Chips from a router fall behind the top edge of an upright work plate, and this box must catch them and pass them to a vacuum hose of 35 mm bore. The plate is 13 mm thick with a notch 202 mm wide, open upward from height 124 with 7 mm corners; its back has M4 threads at ±108 mm from the middle, heights 133 and 151. Two ribs along its back stand about 3.3 mm proud, at heights 92 to 102 and 158 to 167. Behind the work face, a sliding carriage passes above height 179 from 26 mm back, a screw boss begins 30 mm back at height 171 to 180, and a 12 mm rod crosses 100 mm back at height 152, under which the hose must pass. A side stop's block, 40 mm wide, reaches 10 mm into the notch from the work face at heights 127 to 139; it slides sideways just above the box's floor until the box stops it, with its end 95 mm from the middle. The box tilts with the plate and gets knocked by wood and hose. 2,500 are wanted yearly.

A thin, knock-proof shell with a built-in hose port is a pressure die casting, in A380, painted.

The body has 0.4 mm to spare at each side of the notch and below, at the plate's back. A die casting this wide varies by about ±0.4 mm, or 0.2 mm a side, and paint adds up to 0.1 mm, so 0.1 mm to spare would be up to 0.2 mm too little and many boxes would jam. The body stops 0.5 mm short of the work face, so work never touches it. It is open to the front and top. Its top is at 178 mm and its back 28 mm behind the work face, which clears the carriage and the boss.

The port's centre is at height 123, so its top is at 141 and the hose passes under the rod. At that height the notch's floor would cover the lower part of the bore. A sump 84 mm wide therefore hangs behind the plate, down to 103 mm, and the whole bore opens into it.

The port is 38 mm long and tapers from 36 to 34.7 mm, so the hose wedges on. The side walls thicken from 1.7 mm at the front to about 2.6 mm, and the back is 3 mm. Two side flanges take the screws. The inside is drafted 2° toward the open front.

CAD program (CadQuery, mm):

```python
"""Vacuum box."""

import cadquery as cq

DRAFT = 1.5
SIDES = (-1, 1)
PLATE_WEB = 13
NOTCH_W, NOTCH_Z, NOTCH_R = 202, 124, 7
NOTCH_PLAY = 0.4  # at each side and below, for the casting's spread and the paint
BOX_TOP, BOX_BACK, BOX_WALL = 178, 28, 3
HOSE_D, HOSE_Z, HOSE_L = 35, 123, 38  # 35 mm vacuum hose, which passes under the lock rod
SUMP_W, SUMP_Z = 84, 103
BOX_SCREWS = [(s * 108, z) for s in SIDES for z in (133, 151)]


def rounded(centre, size, radius):
    return cq.Sketch().push([centre]).rect(*size).reset().vertices().fillet(radius).reset()


def drafted(sketch, z, height, draft=DRAFT):
    """Raises a sketch from the level z, or sinks it, narrowing as it goes."""
    prism = cq.Workplane("XY").placeSketch(sketch).extrude(abs(height), taper=draft)
    if height < 0:
        prism = prism.mirror("XY")
    return prism.translate((0, 0, z))


def post(at, d, z, height, draft=DRAFT):
    """A drafted round boss or core."""
    return drafted(cq.Sketch().push([at]).circle(d / 2).reset(), z, height, draft)


def notch(inset=0):
    return rounded((0, NOTCH_Z + 40), (NOTCH_W - 2 * inset, 80 - 2 * inset), NOTCH_R - inset)


def sump(inset=0):
    """It hangs behind the plate, so that the hose port's whole bore opens into the box."""
    return rounded((0, SUMP_Z + 20), (SUMP_W - 2 * inset, 40 - 2 * inset), 16 - inset)


def box_room():
    """The inside of the vacuum box, open at the top; Z runs forward from the back of the clamp plate."""
    back = PLATE_WEB - BOX_BACK + BOX_WALL
    room = drafted(notch(2.4), PLATE_WEB, back - PLATE_WEB, draft=2)
    return room.union(drafted(sump(2.4), PLATE_WEB, back - PLATE_WEB, draft=2))


back = PLATE_WEB - BOX_BACK
bottom = NOTCH_Z + NOTCH_PLAY
shell = (
    cq.Sketch()
    .push([(0, (bottom + BOX_TOP) / 2)])
    .rect(NOTCH_W - 2 * NOTCH_PLAY, BOX_TOP - bottom)
    .reset()
    .vertices("<Y")
    .fillet(NOTCH_R - NOTCH_PLAY)
    .reset()
)

box = drafted(shell, 0, PLATE_WEB - 0.5)
for outline in (shell, sump()):
    box = box.union(drafted(outline, 0, back))
for s in SIDES:
    box = box.union(drafted(rounded((s * 106.5, 142), (15, 30), 3), 0, -BOX_WALL))
box = box.union(post((0, HOSE_Z), HOSE_D + 1, back, -HOSE_L, draft=1))
box = box.cut(post((0, HOSE_Z), HOSE_D - 4.5, back - HOSE_L, HOSE_L + BOX_WALL, draft=1))
box = box.cut(box_room())
for at in BOX_SCREWS:
    box = box.cut(post(at, 4.9, -BOX_WALL, BOX_WALL, draft=4))

result = box
```
